The lift cylinder of a manipulator swings on a pin at its foot. This part holds the pin's bearings between the cylinder's two fork cheeks.

Datum: the pin's axis, midway between the cheeks.
- Cheeks: 110 mm apart, inside faces.
- Bearings: two flanged bronze bushes, 53 mm outside and 45 mm long, with a flange 66 mm across and 4 mm thick that runs against the cheek. They are pressed in from both ends.
- Support: two upright steel plates, each 12.7 mm thick, with 25.4 mm between them, centred on the datum. Their ends are rounded to a 62 mm radius about the pin.
- Load: 28.3 kN along the cylinder, with a swing of about 3 degrees at each lift.
- It must be possible to grease both bushes from the side away from the machine.
- One per machine, 40 a year.

Length comes first: 110 mm between the cheeks, less two 4 mm flanges and 0.3 mm of play at each end, leaves 101.4 mm. Two bushes of 45 fill 90 of that. The 11.4 mm left between them is a grease chamber, and one M6 nipple hole at mid-length, on the far side, feeds both. With a swing of only 3 degrees grease hardly spreads by itself, so it should enter right beside them.

The outside is 76 mm. That gives an 11.5 mm wall round the bushes, a shoulder for their 66 mm flanges, and 24 mm of plate round the boss in the supports.

It is turned from hollow S355 bar, which saves drilling out the core and welds well into the plates. The 53 mm bore is finished after welding, because the heat would close it unevenly. Chamfers of 1 mm at its ends lead the bushes in.

The model, in build123d:

```python
"""Lug boss. Grease enters between its two bushes.

The pin's axis is z. One end lies on z = 0, so the datum, midway between the cheeks, is at z = 50.7. The side away from the machine is -x.
"""

from math import cos, radians, sin
from build123d import *

CORE = {5: 4.2, 6: 5, 8: 6.8, 10: 8.5, 12: 10.2, 16: 14, 20: 17.5}  # tap drills
LEAD = 1  # lead-in chamfer for the bushes, at the bore's ends
GREASE_TAP = 8  # depth of the M6 thread for a grease nipple, DIN 71412
CLEVIS_GAP = 110
BUSH_OD = 53
BUSH_FLANGE_T = 4
BUSH_BOSS = 76
END_PLAY = 0.3
LUG_BOSS_L = CLEVIS_GAP - 2 * (BUSH_FLANGE_T + END_PLAY)
DOWN = (Align.CENTER, Align.CENTER, Align.MAX)
CUT = Mode.SUBTRACT


def polar(r, angle):
    return r * cos(radians(angle)), r * sin(radians(angle))


def half_section(*corners):
    """The half section of a round piece through corners (diameter, z); a third number chamfers that corner."""
    points = []
    for k, (d, z, *size) in enumerate(corners):
        here = Vector(d / 2, z)
        others = [Vector(c[0] / 2, c[1]) for c in (corners[k - 1], corners[(k + 1) % len(corners)])]
        points += [here + (other - here).normalized() * size[0] for other in others] if size else [here]
    with BuildSketch(Plane.XZ) as section:
        with BuildLine():
            Polyline(*points, close=True)
        make_face()
    return section.sketch


def facing(point, way):
    return Location(Plane(point, z_dir=way))


def radial(d, angle, z):
    """On a round of diameter d, with z pointing outward."""
    return facing((*polar(d / 2, angle), z), (*polar(1, angle), 0))


def grease_hole(place, depth):
    """A nipple's thread below this place, drilled on to that depth."""
    with Locations(place):
        Cylinder(3, GREASE_TAP, align=DOWN, mode=CUT)
        Cylinder(CORE[6] / 2, depth, align=DOWN, mode=CUT)


def bush_boss(length):
    with BuildPart() as boss:
        revolve(half_section((BUSH_OD, 0, LEAD), (BUSH_BOSS, 0, 0.5), (BUSH_BOSS, length, 0.5), (BUSH_OD, length, LEAD)), Axis.Z)
    return boss.part


with BuildPart() as boss:
    add(bush_boss(LUG_BOSS_L))
    grease_hole(radial(BUSH_BOSS, 180, LUG_BOSS_L / 2), BUSH_BOSS / 2)

result = boss.part
```
